This part joins a small air gripper to a robot arm. Heights are measured down from the arm's flange face.
- Arm: ISO 9409-1-50-4-M6, with four M6 on a 50 mm circle, a 31.5 mm centring recess, and a 6 mm dowel hole on the same circle midway between two screws. Some flanges are tapped only 6 mm deep.
- Gripper stem: 11.96 mm in diameter, its top end 10 mm below the flange. It has an M5 thread on its axis and a flat 5 mm from the axis over its top 10 mm, facing 45° from the dowel.
- The M6 screws are driven from below.
- Load: 18 N hanging, 3 N m of bending.
- The flange is 63 mm across. Room: 35 mm down.
- The tool should be light, and nothing may drop onto the goods below.
- 400 a year.

The faces that locate on the arm and the stem are all round, so I turn the disc from 6061 bar and mill only the bolt pattern and pockets. It is 63 mm across and 14 thick, with a 3 mm pilot on top. The counterbores are 7.5 mm deep, so M6 × 12 screws stand 5.5 mm out of the face and don't bottom in a 6 mm thread.

A boss of 18 × 7 mm lets the stem sit 11 mm deep, which takes the bending. An M5 screw pulls the stem up against a 4 mm web; its head lies in a well 6 mm deep, below the flange face. An M3 set screw through the boss bears on the flat and stops turning.

The dowel hole is stepped: 9.5 mm deep at full size, then a 3 mm knock-out hole, so the dowel can't fall through. Three curved pockets, 11 mm deep, take out weight between the screws.

CAD program (build123d, mm):

```python
"""Wrist disc."""

import math
from build123d import *

LEAD_IN = 0.5  # chamfer on well, stem socket, pilot, upper rim and boss end
EDGE = 0.4  # chamfer on the dowel hole's mouth
GUIDE_D = 12
PIN_ANGLE = 45
STEM_SCREW_HOLE = 5.5
SET_SCREW = 3
DISC_D, DISC_T, DISC_EDGE_R, BOSS_D, BOSS_H, BOSS_ROOT_R = 63, 14, 1.5, 18, 7, 1.5
PILOT_D, PILOT_PLAY, PILOT_H, BOLT_CIRCLE = 31.5, 0.03, 3, 50
WRIST_HOLE = 6.6
WRIST_BORE = 10.5
WRIST_SINK = 7.5
DOWEL_D = 6
PRESS = 0.02
DOWEL_DRILL, KNOCK_OUT = 9.5, 3  # a stepped hole keeps the dowel from dropping onto the work
WELL_D, WELL_DEPTH, STEM_SOCKET = 26, 6, 11
POCKET_R, POCKET_W, POCKET_DEPTH, POCKET_SPAN, POCKET_ANGLES = 23.5, 10, 11, 32, (180, 270, 0)  # lighten the disc
SET_SCREW_Z = -DISC_T - BOSS_H / 2
DOWN = (Align.CENTER, Align.CENTER, Align.MAX)


def polar(radius, angle):
    return radius * math.cos(math.radians(angle)), radius * math.sin(math.radians(angle))


def facing(point, normal):
    """The place on a face at point, with z along its outward normal."""
    return Plane(origin=point, z_dir=normal).location


def rounded(plane, corners):
    """A polygon on plane; a corner's third number is its radius."""
    with BuildSketch(plane) as outline:
        Polygon(*[c[:2] for c in corners], align=None)
        for u, v, *radius in corners:
            if any(radius):
                fillet(outline.vertices().sort_by_distance((u, v, 0))[0], radius[0])
    return outline.sketch


def drill(d, depth):
    """A drilled hole with its 118 degree point, at the current locations."""
    point = d / 2 / math.tan(math.radians(59))
    Cylinder(d / 2, depth, align=DOWN, mode=Mode.SUBTRACT)
    with Locations((0, 0, -depth)):
        Cone(0, d / 2, point, align=DOWN, mode=Mode.SUBTRACT)


def sink(d, depth):
    """A flat-bottomed hole at the current locations."""
    Cylinder(d / 2, depth, align=DOWN, mode=Mode.SUBTRACT)


def lead_in(d, size=LEAD_IN):
    """The chamfer on a hole's mouth at the current locations."""
    Cone(d / 2, d / 2 + size, size, align=DOWN, mode=Mode.SUBTRACT)


WRIST_BOLTS = [polar(BOLT_CIRCLE / 2, 45 + 90 * k) for k in range(4)]
DOWEL_AT = polar(BOLT_CIRCLE / 2, 90)
SET_SCREW_WAY = (*polar(1, 90 + PIN_ANGLE), 0)
SET_SCREW_AT = (*polar(BOSS_D / 2, 90 + PIN_ANGLE), SET_SCREW_Z)
BOSS_END, PILOT_R = -DISC_T - BOSS_H, (PILOT_D - PILOT_PLAY) / 2
DISC_TOP_PROFILE = [(PILOT_R - LEAD_IN, PILOT_H), (PILOT_R, PILOT_H - LEAD_IN), (PILOT_R, 0), (DISC_D / 2 - LEAD_IN, 0), (DISC_D / 2, -LEAD_IN)]
DISC_UNDER_PROFILE = [(BOSS_D / 2 - LEAD_IN, BOSS_END), (BOSS_D / 2, BOSS_END + LEAD_IN), (BOSS_D / 2, -DISC_T, BOSS_ROOT_R), (DISC_D / 2, -DISC_T, DISC_EDGE_R)]

with BuildPart() as disc:
    revolve(rounded(Plane.XZ, [(0, PILOT_H), *DISC_TOP_PROFILE, *DISC_UNDER_PROFILE[::-1], (0, BOSS_END)]), Axis.Z)
    with Locations((0, 0, PILOT_H)):
        sink(WELL_D, PILOT_H + WELL_DEPTH)
        lead_in(WELL_D)
        sink(STEM_SCREW_HOLE, PILOT_H + DISC_T)
    with Locations(facing((0, 0, BOSS_END), (0, 0, -1))):
        sink(GUIDE_D, STEM_SOCKET)
        lead_in(GUIDE_D)
    with Locations([facing((x, y, -DISC_T), (0, 0, -1)) for x, y in WRIST_BOLTS]):
        sink(WRIST_HOLE, DISC_T)
        sink(WRIST_BORE, WRIST_SINK)
    with BuildSketch():
        for angle in POCKET_ANGLES:
            SlotArc(Edge.make_circle(POCKET_R, start_angle=angle - POCKET_SPAN / 2, end_angle=angle + POCKET_SPAN / 2), POCKET_W)
    extrude(amount=-POCKET_DEPTH, mode=Mode.SUBTRACT)
    with Locations(DOWEL_AT):
        drill(DOWEL_D - PRESS, DOWEL_DRILL)
        sink(KNOCK_OUT, DISC_T)
        lead_in(DOWEL_D - PRESS, EDGE)
    with Locations(facing(SET_SCREW_AT, SET_SCREW_WAY)):
        sink(SET_SCREW, BOSS_D / 2)

result = disc.part
```
